The nose wheel of a 23 kg unmanned aircraft is steered by a servo through a pushrod; this part turns the leg's stem and keeps the leg from dropping out.

1. Stem: 12 mm round with a flat 5 mm from its axis, which faces aft when the wheel points straight ahead. Its end stands 8.7 mm above the flange of the upper plain bush and is tapped M5.
2. Bush flange: 20 mm across. The part runs on it with 0.05 mm of play.
3. Pushrod: it runs aft to the servo, on the stem's port side. Its clevis has a 2.7 mm slot and a 2 mm pin, in a plane 10.5 mm above the flange. The servo's arm is 20 mm long, and wheel and servo must turn by equal angles.
4. Torque: 2 N m at the servo's stall, either way, over ±30°.
5. The leg must come out from below after one screw is undone.

Equal angles mean an arm of 20 mm, as long as the servo's. The arm is 2.4 mm thick to run in the clevis slot, with its middle at the pushrod's height.

I make the hub a cap over the stem. A pocket 8.65 mm deep bears on the stem's end, so its depth sets the 0.05 mm of play, and tightening the M5 screw can't change it. A 3 mm web with a 5.5 mm hole lies under the screw's head.

The flat carries the torque, not friction. Small round reliefs at its ends let a cutter finish the corners, which leaves 4.4 mm of flat in contact. Only one half of it presses at a time: 2 N m over a lever of 1.46 mm is 1,370 N, with a peak pressure near 145 MPa. Aluminium 6061-T6 bears that; a printed nylon hub would not.

The part is milled hub up with the pocket, then faced to height from the other side. The hub's 22 mm leaves a 5 mm wall round the stem.

The model, in CadQuery:

```python
"""Tiller.

z = 0 is the hub's foot, 0.05 mm above the bush's flange, and the pocket opens downward; x points to port and y aft.
FLOOR_Z and STEER_ZS are heights in the aircraft, where the flange's top lies at -131.
"""

import cadquery as cq

SIDES = (1, -1)  # port, starboard
STANDARD_UP, STANDARD_ARM = 10, 20  # standard servo case
ARM_Z, ARM_T, ARM_PIN = 5.5, 2.4, 2.1  # the arm's middle above the case, its thickness, its hole
FLOOR_Z = -136
STEM_D = 12
STEER_ZS = (-203, -132)
BUSH_FLANGE_T = 1
TILLER_D, TILLER_TIP_R, TILLER_WEB, TILLER_HOLE = 22, 3.5, 3, 5.5  # a cap on the stem's end, screwed down from above
STEM_FLAT = 5
STEM_PLAY = 0.02
TILLER_RELIEF = (3, 2.9, 3.7)
STEER_ARM_Z = FLOOR_Z + STANDARD_UP + ARM_Z
TILLER_Z = STEER_ZS[1] + BUSH_FLANGE_T + 0.05
TILLER_H = STEER_ARM_Z + ARM_T / 2 - TILLER_Z
TILLER_SEAT = TILLER_H - TILLER_WEB  # the stem's end bears on the pocket's floor, which sets the leg's end play

arm = (
    cq.Workplane("XY", origin=(0, 0, TILLER_H - ARM_T))
    .circle(TILLER_D / 2)
    .extrude(ARM_T)
    .center(STANDARD_ARM / 2, 0)
    .slot2D(STANDARD_ARM + 2 * TILLER_TIP_R, 2 * TILLER_TIP_R)
    .extrude(ARM_T)
    .edges("|Z")
    .filter(lambda e: 0 < e.Center().x < TILLER_D / 2 and abs(e.Center().y) > 1)
    .fillet(3.2)
)

relief_d, relief_x, relief_y = TILLER_RELIEF
pocket = (
    cq.Workplane("XY")
    .circle(STEM_D / 2)
    .extrude(TILLER_SEAT)
    .cut(
        cq.Workplane("XY")
        .center(0, STEM_FLAT + STEM_PLAY + STEM_D / 2)
        .rect(STEM_D, STEM_D)
        .extrude(TILLER_SEAT)
    )
)
for s in SIDES:
    pocket = pocket.union(
        cq.Workplane("XY").center(s * relief_x, relief_y).circle(relief_d / 2).extrude(TILLER_SEAT)
    )

tiller = (
    cq.Workplane("XY")
    .circle(TILLER_D / 2)
    .extrude(TILLER_H)
    .union(arm)
    .faces(">Z")
    .workplane(origin=(0, 0, TILLER_H))
    .hole(TILLER_HOLE)
    .pushPoints([(STANDARD_ARM, 0)])
    .hole(ARM_PIN)
    .cut(pocket)
)

result = tiller
```
